Cooling water runs between this outer wall and an inner gas tube, in the exhaust condenser of a culture vessel. Heights are from the shell's lower end.

- Inner tube: 22 mm outside, on the same axis.
- It is closed at each end by a disc 26.8 mm across and 3 mm thick, set flush. The discs' outer faces are 112 mm apart.
- Two hose nipples with 8 mm stems stand square to the shell on the same side. Water enters low and leaves high. The hoses are 8 mm inside and need room for fingers between them.
- Water at up to 1 bar and 10 °C; steam at 121 °C when drained.
- All joints must be watertight for good.
- The condenser hangs on a slim neck, so keep it light.
- 200 a year.

The discs fix a 27 mm bore, which leaves a 2.5 mm water gap round the inner tube. I take 30 × 1.5 mm tube in 316L and saw it to 112 mm. At 1 bar the hoop stress is 0.1 × 13.5/1.5 = 0.9 MPa, so welding sets the wall, not pressure; 1.5 mm gives the torch an edge to melt against the discs without burning through.

Two 8.1 mm holes go through one side only, at 14 and 98 mm. That places the nipples near the ends, so that water sweeps most of the length, yet keeps each hole about 7 mm from the nearest disc and its weld. The 84 mm between them leaves room to push the hoses on.

CAD program (FreeCAD, mm):

```python
"""Condenser shell."""

import FreeCAD as App
import Part
from FreeCAD import Vector

TUBE_PLAY = 0.1
SHELL_D, SHELL_WALL, SHELL_L = 30, 1.5, 112
NIPPLE_D = 8
NIPPLE_Z = (14, 98)
OUTWARD = Vector(1, 0, 0)


def ring(outer, inner, height, z=0):
    base = Vector(0, 0, z)
    part = Part.makeCylinder(outer / 2, height, base)
    return part.cut(Part.makeCylinder(inner / 2, height, base))


shell = ring(SHELL_D, SHELL_D - 2 * SHELL_WALL, SHELL_L)
for z in NIPPLE_Z:
    shell = shell.cut(
        Part.makeCylinder((NIPPLE_D + TUBE_PLAY) / 2, SHELL_D, Vector(0, 0, z), OUTWARD)
    )

result = shell
Part.show(result)
```
